The two hind legs of a hopping toy, and two levers between them, must swing as one piece on this shaft, with no play in angle. From the toy's middle plane, the levers' 7 mm hubs fill the axis out to 31.7 mm each way and run in body bearings from 27.3 to 31.3 mm; each plastic leg has a 9 mm boss from 31.7 mm outward, with room for the shaft to 45.8 mm. A spring kicks the legs with 0.18 N m about twice a second, a child may push one toe, 40 mm from the axis, with 67 N against a stop on the levers, and the legs must not pull off; 100,000 shafts are needed a year, for indoor use.

The child sets the size, not the spring: 67 N at 40 mm is 2.7 N m. In hexagon bar 4 mm across flats that is 2,700 × 5.3 / 64 = 224 MPa of shear, close under the 250 MPa or so at which the cold-drawn steel yields, so it needs a test. A 3.5 mm bar would see over 330. A thicker one would thin the 7 mm hubs, which have 1.2 mm left at the corners.

The hexagon keys levers and legs alike, and runs 41 mm each way from the middle, so each leg has 9.3 mm of it to take the torque. In bare plastic that is too little for the child's push: on flats 2.31 mm wide, the leg's ABS would see up to 2 × 2,700 / (2.31² × 9.3) = 109 MPa at the corners, and it yields at about 45, so the socket would round out and the leg work loose. The leg's designer is therefore asked for a moulded-in steel sleeve over those 9.3 mm, a hexagon of 4.05 mm across flats inside and 7 mm outside, which brings the ABS down to 109 × (4 / 7)² = 36 MPa; the leg's boss grows from 9 to 12 mm for it, and the hole in the leg's cover from 9.2 to 12.2 mm. Steel goes into steel only with clearance, and 0.05 mm across the flats would let the toe swing 40 × 0.05 / 1.15 = 1.7 mm, so the sleeve is coated inside with epoxy as the leg is pressed on, which fills the gap and leaves no play. The coat is thin and stops short of the sleeve's mouth, because the body's bearing is only 0.4 mm away. The shaft keeps its 4 mm hexagon, and its knurl, 4 mm over the teeth, passes through the sleeve. Until the legs have these sleeves, they do not withstand the child's push. Beyond the hexagon, each end is turned to 3.8 mm round for 4.3 mm and knurled. The knurl bites into the leg's plastic and holds it on, so no screw shows outside.

The whole shaft is 90.6 mm long, which leaves 0.5 mm at the bottom of each socket. Small chamfers start it in the bores. It is the same from either end, so it cannot go in the wrong way round.

The part in CadQuery (millimetres):

```python
"""Hip shaft. The knurl on its ends is not drawn: its teeth stand 0.1 mm proud of the round."""

import math

import cadquery as cq

HIND_SEAM = 34
AXLE = 4
KNURL_D = 3.8
KNURL_L = 4.3
AXLE_CHAMFER = 0.3
HIND_SOCKET = 7
half = HIND_SEAM + HIND_SOCKET

end, r = half + KNURL_L, KNURL_D / 2
outline = [(0, end), (r - AXLE_CHAMFER, end), (r, end - AXLE_CHAMFER), (r, half), (r + 1, half - 1)]
turned = (
    cq.Workplane("XZ")
    .polyline([(x, -z) for x, z in outline] + outline[::-1])
    .close()
    .revolve(360, (0, 0, 0), (0, 1, 0))
)
bar = (
    cq.Workplane("XY")
    .polygon(6, AXLE / math.cos(math.pi / 6))
    .extrude(end, both=True)
    .intersect(turned)
)

result = bar
```
